- Leads coolant between a port in a copper cold plate and a sideways hose elbow.
- Datum: port centre on the plate's flat top; x points outward, mm. The port is 7.1 wide and 3 deep; the plate's edge is at x = 7.5.
- The elbow's axis is 5.5 up. Its spigot enters at x = 12 and runs 9.3 inward: 9.2 mm diameter for 5.2, then 8.35 to 6.3, then a 6.3 mm nose carrying a 6 x 1.5 O-ring.
- A groove round the spigot, 2.2 wide with a 6.4 mm root, is centred 2.5 from its entry. Use it to hold the elbow, which must still swivel, and come free from above.
- At 10.5 bar the elbow pushes out with 60 N.
- A cover's opening spans x -10.5 to 12.5, 15.4 wide, 10 at the inner end; top flush at 12.5.
- 1.3 l/min of glycol mix; 30,000 pieces yearly.

Because it is brazed to a copper plate and wetted by the same coolant, the block is copper too, milled from bar. A register, 7.0 mm wide and 1 mm long, sets it in the port, and a 5.3 mm riser meets the cross bore.

The elbow's socket is stepped. The mouth is 9.4 mm wide and 5.4 mm deep, so the O-ring, about 9.2 mm wide on its nose, passes the pin holes unharmed. A tapered lead-in then squeezes it into the 8.5 mm bore. The gap there is (8.5 - 6.3)/2 = 1.1 mm, which squeezes the stretched cord by about 25%. The bore's floor, 8.4 mm in, stops the ring.

Two 2.05 mm holes run down beside the spigot, 4.3 mm either side of its axis, and are tapped M2.5 at the top. Pins in them catch the groove, share the 60 N, and let the elbow turn. They stand outside the plate's edge.

Only 0.8 mm of copper remains under the mouth, but that part lies outside the seal.

CAD program (FreeCAD, mm):

```python
"""Port block. Its origin lies on the plate's top, at the end where the spigot enters; the port's centre is at x = -12."""

import math
import FreeCAD as App
import Part
from FreeCAD import Vector

CHIP_T, FILM_T = 2.3, 0.2
BASE_T, LID_T = 2, 9.5
BASE_Z = CHIP_T + FILM_T
LID_Z = BASE_Z + BASE_T
FLOOR = LID_Z + LID_T  # the plate's flat top, foot of the cover
DECK = 26.5
HOSE_Z = 19.5
PORT_D = 7.1
BLOCK_L = 22
BLOCK_W = 14.4
NOSE_L = 6
NOSE_W = 9.4
BLOCK_H, AXIS_H = DECK - FLOOR, HOSE_Z - FLOOR
BLOCK_R = 0.8
SHOULDER_R = 8
RING_X, RING_D, RING_DEPTH = 11, 4, 0.3
RISER_D, RISER_NOSE, REGISTER_D, REGISTER_H = 5.3, 10, PORT_D - 0.1, 1  # the riser, from the block's nose, ends in a register that enters the plate's port
MOUTH_D, MOUTH_L, SOCKET_D, SOCKET_L, PILOT_D = 9.4, 5.4, 8.5, 8.4, 6.5  # the O-ring clears the pin holes in the wider mouth
LEAD_IN, LEAD_ANGLE = 0.4, 60
PIN_THREAD_D = 2.5
PIN_X = 2.5
PIN_SPAN = 8.6
PIN_HOLE_D = 2.05
PIN_TAP_DEPTH = 3.4
PINS = [(-PIN_X, s * PIN_SPAN / 2) for s in (-1, 1)]


def block_corners(length):
    side = [(0, BLOCK_W / 2), (NOSE_L - length, BLOCK_W / 2), (-length, NOSE_W / 2)]
    return side + [(x, -y) for x, y in side[::-1]]


def upright_edges(shape, *xs):
    """The vertical edges of the block that stand at one of the given x."""
    return [
        e
        for e in shape.Edges
        if e.BoundBox.ZLength > BLOCK_H / 2
        and any(abs(e.CenterOfMass.x - x) < 0.01 for x in xs)
    ]


length = BLOCK_L

riser = length - RISER_NOSE
corners = [Vector(x, y, 0) for x, y in block_corners(length)]
block = Part.Face(Part.makePolygon(corners + corners[:1])).extrude(Vector(0, 0, BLOCK_H))
block = block.makeFillet(SHOULDER_R, upright_edges(block, NOSE_L - length))
block = block.makeFillet(BLOCK_R, upright_edges(block, -length, 0))

foot = Vector(-riser, 0, -REGISTER_H)
block = block.fuse(Part.makeCylinder(REGISTER_D / 2, REGISTER_H, foot))
block = block.cut(Part.makeCylinder(RISER_D / 2, REGISTER_H + AXIS_H, foot))

# hose socket: mouth, lead-in, socket and pilot
lead_l = LEAD_IN / math.tan(math.radians(LEAD_ANGLE / 2))
pilot_end = -(riser + PILOT_D / 2)
profile = [
    Vector(x, 0, AXIS_H + r)
    for x, r in [
        (0, 0),
        (0, MOUTH_D / 2),
        (-MOUTH_L, MOUTH_D / 2),
        (-MOUTH_L, SOCKET_D / 2 + LEAD_IN),
        (-MOUTH_L - lead_l, SOCKET_D / 2),
        (-SOCKET_L, SOCKET_D / 2),
        (-SOCKET_L, PILOT_D / 2),
        (pilot_end, PILOT_D / 2),
        (pilot_end, 0),
    ]
]
socket = Part.Face(Part.makePolygon(profile + profile[:1])).revolve(
    Vector(0, 0, AXIS_H), Vector(1, 0, 0), 360
)
block = block.cut(socket)

for x, y in PINS:
    block = block.cut(Part.makeCylinder(PIN_HOLE_D / 2, BLOCK_H, Vector(x, y, 0)))
    block = block.cut(
        Part.makeCylinder(PIN_THREAD_D / 2, PIN_TAP_DEPTH, Vector(x, y, BLOCK_H - PIN_TAP_DEPTH))
    )

# engraved ring
ring_r = RING_D / 2
profile = [
    Vector(-RING_X + r, 0, z)
    for r, z in [
        (ring_r + RING_DEPTH, BLOCK_H),
        (ring_r, BLOCK_H + RING_DEPTH),
        (ring_r - RING_DEPTH, BLOCK_H),
        (ring_r, BLOCK_H - RING_DEPTH),
    ]
]
ring = Part.Face(Part.makePolygon(profile + profile[:1])).revolve(
    Vector(-RING_X, 0, 0), Vector(0, 0, 1), 360
)

result = block.cut(ring).removeSplitter()
Part.show(result)
```
